A camera quadcopter of 1.8 kg hovers on four rotors hung beneath their motors. Two of them turn clockwise seen from above, and this is their propeller.

1. Lift 4.4 N at 6,200 rpm and 11.4 N at 10,000 rpm, blowing downward.
2. It sits on a 5 mm shaft, against a flat seat 14 mm across above it. Measured down from that seat, the shaft's M5 thread starts at 6.4 mm and the shaft ends at 15 mm. A washer 10 mm across and 1 mm thick and a locking nut 6.2 mm high clamp it.
3. The next rotor's axis is 259.6 mm away and carries a propeller of the same diameter. Tips must pass with at least 4 mm between them.
4. It works outdoors from -10 to 40 °C and gets knocked in landings.
5. 2,000 a year are needed, all alike in balance.

Tip clearance allows a diameter of about 255 mm, and a large disc costs the least power, so I take 254 mm. The blade's pitch is about 110 mm over its outer half. Its leading edge is the higher one and leads clockwise.

Thousands of equal, twisted blades call for moulding. Glass-filled nylon is stiff and takes knocks. The gate is on the hub's side, midway between the blades and clear of the seat, so the fibres flow along both blades. Bending grows toward the hub, so thickness, measured upright, rises from 1.1 mm at the tip to 2.5 mm at 20 mm radius, and the chord is widest, 22.8 mm seen from above, at 42 mm. The trailing edge keeps a 0.5 mm land so that it fills.

The hub is 7.4 mm high: past the start of the thread, so the nut clamps it, yet low enough for nut and washer to fit on the shaft. A lobe on each side joins the blade root, with a 4.4 mm hole that avoids a thick lump of plastic. The bore is 5.1 mm.

Without draft the hub would drag in the mould, so its sides, the lobes' sides and the lobes' holes have 0.5° from mid-height. A knock can start a crack in a sharp inside corner, so the corners between blades, lobes and hub get a 0.5 mm radius. Lobes 10 mm across would leave less than 0.2 mm of blade beside them at the trailing edge, which is no room for it; at 8.4 mm they leave about 0.8 mm. The 2 mm walls beside each hole, 7.4 mm high, still resist bending twice as well as the blade just outside them.

The program rounds the corners between lobes and hub. It leaves those along the blades sharp: they are outside edges of the mould, and the drawing tells the toolmaker to round them to 0.5 mm.

CAD program (CadQuery, mm):

```python
"""Propeller CW. Origin: the middle of the hub. z points up, and the seat meets the hub at z = 3.7."""

import math
import cadquery as cq

SHAFT_D = 5
HUB_D, HUB_H, HUB_LOBE_X, HUB_LOBE_D, HUB_HOLE_D = 12.6, 7.4, 8, 8.4, 4.4
HUB_DRAFT, HUB_CORNER_R = 0.5, 0.5  # degrees, from mid-height; the toolmaker gives the corners along the blades the same radius
BLADE_NOSE, BLADE_EDGE = 0.4, 0.5  # a blunt nose, and a tapered trailing edge that keeps a land so that it fills
BLADE = [(4, 4.5, 9, 2.6, 0, 3.2), (12, 6.4, 12.2, 5, 0, 2.9), (20, 8.2, 16.4, 6.8, -0.4, 2.5), (30, 9.4, 21, 7.8, -0.9, 2.2),
         (42, 9.6, 22.8, 7.4, -1.1, 2), (58, 9.2, 21.2, 6, -1.3, 1.8), (76, 8.3, 18.3, 4.3, -1.5, 1.6), (94, 7.1, 15.3, 2.9, -1.8, 1.4),
         (111, 5.9, 12.3, 1.9, -2.2, 1.2), (127, 4.7, 9.5, 1.3, -2.7, 1.1)]
CHORD_STEPS = (0, 0.025, 0.08, 0.2, 0.4, 0.62, 0.82, 1)


def blade_line(row, hand):
    """(y, height of the camber line, half thickness) from the leading to the trailing edge."""
    _, lead, chord, rise, middle, thick = row
    swell = lambda t: 1.87 * math.sqrt(t) * (1 - t**2)
    land = lambda t: BLADE_NOSE + (BLADE_EDGE - BLADE_NOSE) * t
    return [(hand * (lead - t * chord), middle + rise * (0.5 - t) + 0.14 * chord * t * (1 - t), (land(t) + (thick - land(t)) * swell(t)) / 2) for t in CHORD_STEPS]


hand = -1
lobes = [(-HUB_LOBE_X, 0), (HUB_LOBE_X, 0)]

plan = (
    cq.Sketch()
    .circle(HUB_D / 2)
    .push(lobes)
    .circle(HUB_LOBE_D / 2)
    .reset()
    .clean()
    .vertices(">Y or <Y")
    .fillet(HUB_CORNER_R)
    .reset()
)
hub = (
    cq.Workplane("XY")
    .placeSketch(plan)
    .extrude(HUB_H / 2, taper=HUB_DRAFT)
    .mirror("XY", union=True)  # the hub's lower half
)

sections = []
for row in BLADE:
    line = blade_line(row, hand)
    back = [(y, z + t) for y, z, t in line]
    face = [(y, z - t) for y, z, t in line]
    section = (
        cq.Workplane("YZ", origin=(row[0], 0, 0))
        .spline(back)
        .lineTo(*face[-1])
        .spline(face[-2::-1], includeCurrent=True)
        .close()
    )
    sections.append(section.val())
blade = cq.Workplane(obj=cq.Solid.makeLoft(sections))

bore = cq.Workplane("XY").circle(SHAFT_D / 2 + 0.05).extrude(HUB_H / 2, both=True)
holes = (
    cq.Workplane("XY")
    .pushPoints(lobes)
    .circle(HUB_HOLE_D / 2)
    .extrude(HUB_H / 2, taper=-HUB_DRAFT)
    .mirror("XY", union=True)
)

result = (
    hub.union(blade)
    .union(blade.rotate((0, 0, 0), (0, 0, 1), 180))
    .cut(bore)
    .cut(holes)
)
```
